- Fixed rail for a small jaw on crossed rollers, one on each side of the jaw. Six per gripper: 7,200 a year.
- Datum: the jaw's middle plane, the plane of the roller centres, and radius from the gripper's axis.
- Rollers: 2 diameter, 1.8 long, five in a row, tilted 45° alternately. Centres lie 4.05 from the jaw's middle and use radii 7.2 to 16.9.
- The jaw's side is 3.99 from its middle.
- Seat floor 2 below the rollers, backing wall 9.1 from the jaw's middle on one side and 9.3 on the other, cover 2.1 above.
- An M2 set screw in the 9.3 wall, at radius 12.5 and level with the rollers, sets that rail up to them until the jaw has no shake. The rail's own two screws, in 2.4 holes, are tightened after that.
- The seat starts at radius 6; its corner at the backing wall has radius 1.6.
- Two M2 screws from below, at radii 9.5 and 15.5, 7.2 from the jaw's middle.
- Rollers are fed in from the outer end after assembly.
- Worst load 66 N on one roller; greased, light dust.

Contact pressure picks the steel. A 66 N roller bearing on about 1.45 mm of flank gives roughly 1.3 GPa, so the rail is stainless 420 hardened to 55 HRC. It is sawn from flat bar and milled before hardening. Top, bottom and back are then ground, since either of the first two may be the seat, and both raceway flanks in one clamping.

The rail is 12.5 mm long, enough for the rollers' whole travel. It is 5 mm wide and 4 mm high, with a 90° groove at mid-height. Top and bottom are alike, so the same piece turned over serves the jaw's other side.

A narrow relief at the groove's root lets the wheel finish both flanks. The inner end is mitred by 20°: the back then starts at radius 8.1, clear of the seat's round corner, and can lie flat on the 9.1 wall. The rail on the other side stands about 0.2 off its wall, against the set screw. A flare at the outer end leads the rollers in.

The model, in CadQuery:

```python
"""Guide. Hardened rail, turned over for the other side; its face is y = 0 and its raceway z = 0, flared at the outer end for the rollers.
The face stands 4.1 from the jaw's middle; x = 0 is the rail's middle, at radius 12.5, and +x points outward."""

import math
import cadquery as cq

LEAD_IN = 0.3
ROLLER_D = 2
ROW_Y = 4.05
VEE = ROLLER_D / math.sqrt(2)  # from a roller's centre to the root of a groove
ROOT_W, ROOT_DEPTH = 0.5, 0.1  # grinding relief
GUIDE_L, GUIDE_W, GUIDE_H = 12.5, 5, 4
GUIDE_MITRE = 20  # the inner end clears the seat's round corner, so the whole back can lie on the 9.1 wall
GUIDE_Y = 4.1
GUIDE_SCREW_PITCH = 6
GUIDE_SCREW_Y = 3.1
M2 = 2


def vee_section(root, side):
    """A 90 degree raceway along x that opens to that side, with the relief at its root."""
    mouth, neck, bottom = root + side * VEE, root + side * ROOT_W / 2, root - side * ROOT_DEPTH
    return (
        cq.Workplane("YZ")
        .polyline([
            (mouth, -VEE),
            (neck, -ROOT_W / 2),
            (bottom, -ROOT_W / 2),
            (bottom, ROOT_W / 2),
            (neck, ROOT_W / 2),
            (mouth, VEE),
        ])
        .close()
    )


end, root = GUIDE_L / 2, ROW_Y + VEE - GUIDE_Y
flare = (
    cq.Workplane("XY", origin=(end, 0, 0))
    .polyline([(0, 0), (root + LEAD_IN, 0), (0, root + LEAD_IN)])
    .close()
    .revolve(360, (0, 0), (0, 1))
)
guide = (
    cq.Workplane("XY")
    .polyline([(-end, 0), (end, 0), (end, GUIDE_W), (GUIDE_W * math.tan(math.radians(GUIDE_MITRE)) - end, GUIDE_W)])
    .close()
    .extrude(GUIDE_H / 2, both=True)
    .cut(vee_section(root, -1).extrude(GUIDE_L, both=True))
    .cut(flare)
    .faces(">Z")
    .workplane(origin=(0, 0, 0))
    .pushPoints([(side * GUIDE_SCREW_PITCH / 2, GUIDE_SCREW_Y) for side in (-1, 1)])
    .hole(M2)
)

result = guide
```
